Trimming a balance's empty beam to zero means moving a small mass along each end of it. Two of these parts sit on each end and are locked against each other.

- Each beam end carries an M2.5 x 0.45 stud along the beam. It starts 128 mm from the middle pivot and stands out 16 mm.
- The pans hang 115 mm from the middle pivot.
- One turn of one part should shift the zero by 5 to 10 mg, as felt at the pan.
- The pair needs at least 8 mm of travel on the stud.
- Turned and locked with finger and thumb, without tools; the beam's end beside it is only 5 mm thick.
- The setting must hold through daily use indoors.
- 800 are needed a year, four for each balance.

The mass follows from the wanted step. One turn moves the nut 0.45 mm, and at a pan 115 mm out that should count as 5 to 10 mg. So the nut should weigh between 1.3 and 2.6 g.

A brass disc 11 mm across and 2.5 mm thick weighs about 1.9 g, and 1.9 x 0.45 / 115 gives 7.4 mg a turn. In steel it would have to be larger for the same step.

It is turned from free-cutting bar, knurled on the rim, threaded M2.5 right through and tumbled. The diameter stands 3 mm proud of the beam's faces on each side, so the fingers get hold of it. Two nuts take 5 mm of the 16 mm stud and leave 11 mm of travel. Jammed together they stay put, so the nut needs no set screw that would upset its balance. Both rims have 0.4 mm chamfers.

The model, in FreeCAD:

```python
"""Zero nut."""

import FreeCAD as App
import Part
from FreeCAD import Vector

M2_5 = 2.5
EDGE_BREAK = 0.4
ZERO_NUT = (11, 2.5)

diameter, thickness = ZERO_NUT

nut = Part.makeCylinder(diameter / 2, thickness)
rims = [edge for edge in nut.Edges if isinstance(edge.Curve, Part.Circle)]
nut = nut.makeChamfer(EDGE_BREAK, rims)

hole = Part.makeCylinder(M2_5 / 2, thickness + 2, Vector(0, 0, -1))

result = nut.cut(hole)
Part.show(result)
```
